- Links a rolling pallet to the roller chain that tows it; the chain's pitch is 25.4.
- It lies on a lug of the pallet. Datum: the lug's top and the line through its two M12 threads, which are 60 apart along the travel.
- The pallet's side is 28 from that line on one side. The lug ends 24 from it on the other.
- A toothed dog, 12 thick and 111 long, is joined to the plate for good. Its near face is 41 from the line, and its teeth reach down into the chain.
- The chain's side plates begin 29 from the line and come to 2 below the lug's top.
- Two M12 x 30 cap screws hold it down, each with a washer under its head, 24 across and 2.5 thick, that bridges the slot.
- The pallet stops at a fixed place, but the chain may stand anywhere within a pitch.
- Pull: 1.5 kN along the chain, 47 from the line.
- 120 a year, indoors, in metal dust.

The chain can stand anywhere within one pitch, so the plate has to shift by 25.4 before it is clamped. Two slots, 13.5 wide with 25.4 between their end centres, allow exactly that. They leave 21 of metal between them and 15.5 at each end of a plate 130 long.

It is a flat laser-cut piece of 12 mm S235, the dog's own thickness, so the two can be welded along the dog's full length. At 64 wide it stops 5 short of the pallet's side and meets the dog. Its underside is flat and passes 2 over the chain.

The slots hold by friction. The pull gives each screw 0.75 kN along the chain, and the 47 lever adds 1.2 kN across it, together 1.4 kN. An M12 screw of grade 8.8 clamps with about 40 kN and holds some 6 kN at a friction of 0.15.

CAD program (build123d, mm):

```python
"""Tow plate. Its slots take up one pitch of the chain.

x is from the pallet's middle and z from its axles: the lug's top is z = 14, and the line through its threads is x = 1288, with y = 0 midway between them.
"""

from build123d import *

CLEAR = {3: 3.4, 4: 4.5, 5: 5.5, 6: 6.6, 8: 9, 10: 11, 12: 13.5, 16: 17.5, 24: 26}  # ISO 273 medium
PALLET_HALF = 1260
TOW_T = 12
TOW_Z = 14
TOW_SCREWS = [(1288, y) for y in (30, -30)]
CHAIN_PITCH = 25.4
CHAIN_X = 1335
X, Y, Z = Vector(1, 0, 0), Vector(0, 1, 0), Vector(0, 0, 1)
CUT = Mode.SUBTRACT


def about(half, middle=0):
    return middle - half, middle + half


def mid(span):
    return sum(span) / 2


def across(axis, at):
    """The sketch plane across an axis: (y, z) across x, (x, z) across y, (x, y) across z."""
    return Plane.YZ.offset(at) if axis == X else Plane.XZ.offset(-at) if axis == Y else Plane.XY.offset(at)


def block(xs, ys, zs, mode=Mode.ADD):
    with Locations((mid(xs), mid(ys), mid(zs))):
        Box(*(abs(b - a) for a, b in (xs, ys, zs)), mode=mode)


def slots(axis, span, width, travel, spots, turn=0):
    with BuildSketch(across(axis, span[0])) as outline:
        with Locations(*spots):
            SlotCenterToCenter(travel, width, rotation=turn)
    extrude(outline.sketch, amount=span[1] - span[0], dir=axis, mode=CUT)


span = (TOW_Z, TOW_Z + TOW_T)
with BuildPart() as plate:
    block((PALLET_HALF + 5, CHAIN_X - TOW_T / 2), about(65), span)
    slots(Z, span, CLEAR[12], CHAIN_PITCH, TOW_SCREWS, turn=90)

result = plate.part
```
